A welded steel stand carries an industrial robot. Feet at the bottom of its side walls hold it to a concrete floor and let the fitter level it.

- The foot is welded to an upright wall, its underside level with the wall's lower edge.
- Measured from the wall, on the foot's centre line: an M16 levelling screw at 32 mm, an M16 floor bolt at 78 mm.
- Two ribs, 10 mm thick and 105 mm long, are welded on top, centred 52.5 mm either side of that line.
- When the robot hits a mechanical stop and squeezes its buffer fully, the floor bolt pulls with 13 kN and the levelling screw presses with 16 kN.
- The foot may reach 180 mm from the wall.
- Workshop floor, with chips and damp.
- 6,000 a year.

The foot is a flat plate with two holes, so I cut it by laser from 10 mm S235, which welds readily to the stand. It is painted with the weldment.

At 140 mm wide it passes both ribs by 12.5 mm, which leaves room for the outer welds. At 115 mm long it passes the ribs' ends by 10 mm. The outer corners are rounded to 8 mm.

The floor bolt gets an 18 mm clearance hole. The levelling screw runs in a thread cut straight into the plate: 10 mm gives five turns of M16, so no nut has to be welded on.

The weakest line runs through both holes, where 115 − 18 − 16 = 81 mm of plate is left. Taken as a beam across the 95 mm between the ribs, 13 kN gives 309 N m and 229 MPa, just under the steel's yield of 235 MPa. The screw's 16 kN bears nearer to the wall, whose weld shares it. Both are to be tested.

CAD program (build123d, mm):

```python
"""Anchor foot."""

import math
from collections import namedtuple
from typing import NamedTuple
from build123d import *

X, Y, Z = Vector(1, 0, 0), Vector(0, 1, 0), Vector(0, 0, 1)
CUT = Mode.SUBTRACT
DRILL_POINT = 140


def point(way, level, across=(0, 0)):
    """The point at that level on an axis; across gives the other two coordinates, in x, y, z order."""
    a, b = across
    return Vector(level, a, b) if way.X else Vector(a, level, b) if way.Y else Vector(a, b, level)


def frame(way, level, across=(0, 0), x=None, turn=0):
    """The place of a piece whose own z points that way."""
    x = (Y if way.X else X) if x is None else x
    return Location(Plane(point(way, level, across), x_dir=x, z_dir=way)) * Rot(0, 0, turn)


def carried(place, p):
    return (place * Pos(Vector(p))).position


def pointed(place, way):
    return carried(place, way) - place.position


class Holes(NamedTuple):
    """Holes entered at points on a face that looks along way. kind: drill, tap, ream, pin (reamed to its floor in a jig) or flat (a spot face)."""
    way: Vector
    points: list
    d: float
    depth: float
    kind: str = "drill"
    tip: float = DRILL_POINT

    def within(self, place):
        back = place.inverse()
        return self._replace(way=pointed(back, self.way), points=[carried(back, p) for p in self.points])


def holes(way, level, spots, d, depth, kind="drill"):
    return Holes(way, [point(way, level, s) for s in spots], d, depth, kind)


LEAD_IN = (0.6, 0.6)
Seat = namedtuple("Seat", "way level across d depth cored lead", defaults=[LEAD_IN])  # a bored seat with a lead-in, opened from the cored size
PIPE = 13.16  # ISO 228 G1/4
PITCH = {3: 0.5, 4: 0.7, 5: 0.8, 6: 1, 8: 1.25, 10: 1.5, 12: 1.75, 16: 2, PIPE: 1.337}  # ISO 261 coarse
CLEARANCE = {3: 3.4, 4: 4.5, 5: 5.5, 6: 6.6, 8: 9, 10: 11, 12: 13.5, 16: 18}  # ISO 273 medium, except M16, for which it gives 17.5
PLINTH_T = 10
ANCHOR = (115, 140)
ANCHOR_HOLE_AT, LEVELLER_AT = (78, 0), (32, 0)


def revolved(profile, place=Location(), rounds=()):
    """A solid of revolution from (diameter, height) corners; rounds: (corner number, radius)."""
    with BuildPart() as part:
        with BuildSketch(Plane.XZ) as half:
            Polygon(*[(d / 2, z) for d, z in profile], align=None)
            for k, radius in rounds:
                fillet(half.vertices().sort_by_distance((profile[k][0] / 2, profile[k][1], 0))[0], radius)
        revolve(axis=Axis.Z)
    return part.part.moved(place)


def drilled(feature):
    """Diameter and depth of the drill that goes ahead of a tap or reamer."""
    if feature.kind == "tap":
        return round(feature.d - PITCH[feature.d] + 0.001, 1), feature.depth + 2 * PITCH[feature.d]
    return (round(20 * feature.d) / 20 - 0.2, feature.depth + (feature.kind == "ream")) if feature.kind in ("ream", "pin") else (feature.d, feature.depth)


def machine(*features):
    """Cuts holes and seats into the piece being built."""
    for f in features:
        if isinstance(f, Holes):
            d, depth = drilled(f)
            tip = 0 if f.kind == "flat" else d / 2 / math.tan(math.radians(f.tip / 2))
            pilot = [(d, -f.depth), (d, -depth)] if depth > f.depth else []
            tool = revolved([(0, 0), (f.d, 0), (f.d, -f.depth), *pilot, (0, -depth - tip)])
            add([tool.moved(Location(Plane(p, z_dir=f.way))) for p in f.points], mode=CUT)
        elif isinstance(f, Seat):
            add(revolved([(0, 0), (f.d + 2 * f.lead[0], 0), (f.d, -f.lead[1]), (f.d, -f.depth), (0, -f.depth)], frame(f.way, f.level, f.across)), mode=CUT)


ANCHOR_FOOT_CUTS = [holes(Z, PLINTH_T, [LEVELLER_AT], 16, PLINTH_T + 4, "tap")]

with BuildPart() as foot:
    with BuildSketch() as plan:
        Rectangle(*ANCHOR, align=(Align.MIN, Align.CENTER))
        fillet(plan.vertices().group_by(Axis.X)[-1], 8)
        with Locations(ANCHOR_HOLE_AT):
            Circle(CLEARANCE[16] / 2, mode=CUT)
    extrude(amount=PLINTH_T)
    machine(*ANCHOR_FOOT_CUTS)

result = foot.part
```
